A thrown toy has two arms that go into its hub by a quarter turn, and this part stops each from turning back when a hand wrings the handle with 3 N m. Measured along the arm from the hub's centre, the arm's 26 mm root ends at 40 mm in two lugs, 22 mm wide at the arm's axis and narrowing by 0.6° a side toward their tips, which point along ±X, reach 16.5 mm radius and end at 43.1 mm under the hub's wall. A ring of 16.8 mm inner radius surrounds them and ends at 36 mm, level with two posts at x = ±20 mm with pilots for 2.2 mm screws. Four wires of 1.2 mm come down the middle of the root. Pull and bending go into the hub's wall. We need 100,000 a year, for dry use.

Only twist reaches this part. Shared by two faces about 9.6 mm from the axis, 3 N m gives 3,000/(2 × 9.6) = 156 N on each, and 75 N of shear at each screw 20 mm out. Moulded ABS should carry that; a twist test will show it.

A 2 mm plate lies against the two posts. Two jaws rise 6.9 mm from it into the ring and stand beside the lugs. The channel between them is tapered by 2°, so it wedges on the lugs' sides as the screws draw the plate up, with 0.04 mm of squeeze to take out play. The jaws end 0.3 mm below the hub's wall, so they can't bottom first.

A 19.2 mm hole lets the wires through. Jaws and holes all point along the pull, so the mould needs no slides.

CAD program (CadQuery, mm):

```python
"""Arm lock. Screwed under an arm's root; its two jaws wedge on the lugs' sides, so that the arm can't turn."""

from math import radians, sqrt, tan
import cadquery as cq

DRAFT = 0.6  # degrees, on the lugs' sides and on those walls of the hub that lie along its pull
SLOPE = 2  # degrees, on the jaws and the channel between them
FIT = 0.15  # play a side between mouldings
CRUSH = 0.04  # how tight each jaw is on the lugs, to take out play
FAR = 60  # beyond every wall
SMALL_CLEAR_R = 1.25
SEAT = 46.4  # the outside of the hub's wall at the arm
SEAT_WALL = 3.1
SEAT_IN = SEAT - SEAT_WALL
ROOT_R, ROOT_BORE, ROOT_END = 13, 9.6, 40
LUG_R = 16.5
LUG_HALF = 11
LUG_FILLET = 0.8
POLE_IN = SEAT_IN - (ROOT_R + LUG_FILLET) * tan(radians(DRAFT))  # the flat inside of the hub's wall, which the lugs bear on; the wall is as thick here as the hub's drafted walls are where other arms' lugs bear
POLE_RING_IN = 36
LOCK_SCREW_X = 20
LOCK_TOP = POLE_RING_IN
LOCK_PLATE = 2


def slope(run, angle=SLOPE):
    return abs(run) * tan(radians(angle))


def height(sphere_r, r):
    return sqrt(sphere_r**2 - r**2)


def pin(r, z0, z1, draft=DRAFT):
    """A round boss or core pin: radius r at z0, growing by the draft toward z1."""
    return (
        cq.Workplane("XZ")
        .polyline([(0, z0), (r, z0), (r + slope(z1 - z0, draft), z1), (0, z1)])
        .close()
        .revolve(360, (0, 0, 0), (0, 1, 0))
    )


def rib(length, width, z0, z1, draft=DRAFT):
    """A rib or slot: length x width at z0, growing by the draft toward z1."""
    more = 2 * slope(z1 - z0, draft)
    return (
        cq.Workplane("XY", origin=(0, 0, z0))
        .rect(length, width)
        .workplane(offset=z1 - z0)
        .rect(length + more, width + more)
        .loft(ruled=True)
    )


jaw_top, grip = POLE_IN - 0.3, LUG_HALF - slope(height(ROOT_R, LUG_HALF), DRAFT) - CRUSH

outline = (
    cq.Sketch()
    .circle(LUG_R)
    .slot(2 * LOCK_SCREW_X, 7)
    .circle(ROOT_BORE, mode="s")
    .push([(LOCK_SCREW_X, 0), (-LOCK_SCREW_X, 0)])
    .circle(SMALL_CLEAR_R, mode="s")
    .reset()
    .clean()
)
plate = cq.Workplane("XY", origin=(0, 0, LOCK_TOP)).placeSketch(outline).extrude(-LOCK_PLATE)

jaws = (
    pin(LUG_R, LOCK_TOP, jaw_top, -SLOPE)
    .cut(pin(ROOT_R + FIT, LOCK_TOP, jaw_top, SLOPE))
    .cut(rib(FAR, 2 * (grip - slope(ROOT_END - LOCK_TOP)), LOCK_TOP, jaw_top, SLOPE))
)

result = plate.union(jaws)
```
